This part carries the motor and gears that turn a small toy crane. Datum: motor axis at its front face; x right, y up, z forward, in mm.

- Motor: 24.4 diameter, 12.3 long behind z = 0; boss 6.2 x 1.7; M2 threads at y = ±8.5; shaft to z = 8.
- Gear pin: 2 x 10, x = -10.5, from z = 0. Its gear fills z = 3.0 to 8.3, float ±0.2.
- Worm shaft: 2 diameter, x = -21, rear end z = -7.2. Its 3.6 flange has its rear face at z = 2.9, float ±0.1, and thrusts with 6.4 N.
- Both gears measure 14.8 across.
- Cover: x = -30.5 to 15.5, y = ±15, inner face z = 9.3. Its lips need a 43 x 27 opening. Tapping screws 2.2 x 9.5 pass 2 mm of cover at x = -27.5, -12.5 and 12.5, y = ±12.
- Plates at y = ±15, on 30 mm posts, must hold it without rattle.
- Indoors; 3,000 a year.

One piece should hold all three axes, so that little assembly error enters the 10.5 mm gear centres. I mould it in ABS, parted at the rear face of a 2 mm bulkhead. The motor screws to that face, and the gear chamber lies in front, 7.3 mm deep.

Raised faces 0.8 mm high set the end float of gear and worm shaft, and the worm's thrust goes into one of them. Behind the bulkhead a column carries the shaft's rear bearing. Only its last 3 mm are bored to 2.1 mm; the rest is 2.3 mm and stays clear of the shaft. The gear pin sits in a 2.1 mm through hole, and the motor's face closes its rear end.

Walls are about 1.5 mm with 0.6 degrees of draft. Six bosses take the cover's screws, with pilots 8.2 mm deep that run on into the bulkhead. Two pads on the top edge stand 0.15 mm proud, so the upper plate is sprung down on them and the box can't rattle.

The model, in build123d:

```python
"""Gearbox housing. z = 0 is the bulkhead's front face, 2 mm in front of the brief's datum;
x = 0 is the middle of the box, 7.5 mm to the left of the motor's axis."""

import math
from build123d import *

DRAFT = 0.6
HUB_D = 5
M2_CLEAR = 2.2
TAPPER_L = 9.5
TAPPER_PILOT = 1.75
TAPPER_BOSS = 4.6
MODULE = 0.5
BOX_X, BOX_L, BOX_H, BOX_R = 38, 46, 30, 1
BOX_FRONT, BOX_BACK = 17.5, 37
BOX_WALL, COVER_T, BULKHEAD_T = 1.5, 2, 2
CLAMP = 0.15                                    # two pads stand so far over the posts: the top plate is sprung down on them
CHAMBER = 7.3                                   # gear room between cover and bulkhead
THRUST_H = 0.8
WORM_BEARING = 2.1
WORM_BEARING_L = 3
RELIEF_D, RELIEF_H = 3.2, 0.4                   # room for the gate mark on a neighbour's hub
BULKHEAD_Y = BOX_FRONT + COVER_T + CHAMBER      # its front face
BOX_SCREWS = [(x, z) for x in (-20, -5, 20) for z in (-12, 12)]
BOX_PINION = 14
BOX_WHEEL = 28
BOX_CENTRES = MODULE * (BOX_PINION + BOX_WHEEL) / 2
PIN_SEAT = 2.1
TABLE_TEETH = 88
WORM_PITCH_D = 5
WORM_X = (MODULE * TABLE_TEETH + WORM_PITCH_D) / 2
COMPOUND_X, SLEW_MOTOR_X = WORM_X + BOX_CENTRES, WORM_X + 2 * BOX_CENTRES
MOTOR_BOSS_D = 6.2
MOTOR_SCREWS = 17
UP = (Align.CENTER, Align.CENTER, Align.MIN)
DOWN = (Align.CENTER, Align.CENTER, Align.MAX)


def tan(degrees):
    return math.tan(math.radians(degrees))


def box_room():
    """The gear chamber, seen along the shafts."""
    with BuildSketch(mode=Mode.PRIVATE) as room:
        RectangleRounded(BOX_L - 2 * BOX_WALL, BOX_H - 2 * BOX_WALL, 0.5)
        for x, y in BOX_SCREWS:
            with Locations((x, math.copysign(BOX_H / 2, y))):
                RectangleRounded(TAPPER_BOSS + (2 if abs(x) > BOX_L / 3 else 0), BOX_H - 2 * abs(y) + TAPPER_BOSS, 2, mode=Mode.SUBTRACT)
    return room.sketch


bay, pad_l = BOX_BACK - BULKHEAD_Y - BULKHEAD_T, 4
rear = Plane.XY.offset(-BULKHEAD_T)
worm, pin, motor = ((x - BOX_X, 0) for x in (WORM_X, COMPOUND_X, SLEW_MOTOR_X))
with BuildPart() as housing:
    with BuildSketch(rear):
        RectangleRounded(BOX_L, BOX_H, BOX_R)
        with Locations((0, BOX_H / 2)):
            with GridLocations(BOX_L - 2 * BOX_R - pad_l, 0, 2, 1):
                Rectangle(pad_l, 2 * CLAMP)
    extrude(amount=BULKHEAD_T)
    # gear chamber with its screw bosses
    with BuildSketch():
        RectangleRounded(BOX_L, BOX_H, BOX_R)
    extrude(amount=CHAMBER, taper=DRAFT)
    extrude(Plane.XY.offset(CHAMBER) * box_room(), amount=-CHAMBER, taper=DRAFT, mode=Mode.SUBTRACT)
    # motor bay, open to the top plate
    with BuildSketch(rear):
        RectangleRounded(BOX_L, BOX_H, BOX_R)
        with Locations((0, BOX_WALL)):
            RectangleRounded(BOX_L - 2 * BOX_WALL, BOX_H, 0.5, mode=Mode.SUBTRACT)
    extrude(amount=-bay, taper=DRAFT)
    # thrust faces, and the worm shaft's rear bearing
    with Locations(worm, pin):
        Cylinder(HUB_D / 2, THRUST_H, align=UP)
    with Locations((*worm, -BULKHEAD_T)):
        Cone(HUB_D / 2, HUB_D / 2 + bay * tan(2), bay, align=DOWN)
    with Locations((*worm, THRUST_H)):
        CounterBoreHole(WORM_BEARING / 2, WORM_BEARING / 2 + 0.1, THRUST_H + BULKHEAD_T + bay - WORM_BEARING_L)
    with Locations((*pin, THRUST_H)):
        CounterBoreHole(PIN_SEAT / 2, RELIEF_D / 2, RELIEF_H)
    with Locations(motor):
        Hole(MOTOR_BOSS_D / 2 + 0.05)
        with GridLocations(0, MOTOR_SCREWS, 1, 2):
            Hole(M2_CLEAR / 2)
    pilot = TAPPER_L - COVER_T + 0.7
    with Locations([(x, y, CHAMBER) for x, y in BOX_SCREWS]):
        Cone(TAPPER_PILOT / 2 - pilot * tan(DRAFT), TAPPER_PILOT / 2, pilot, align=DOWN, mode=Mode.SUBTRACT)

result = housing.part
```
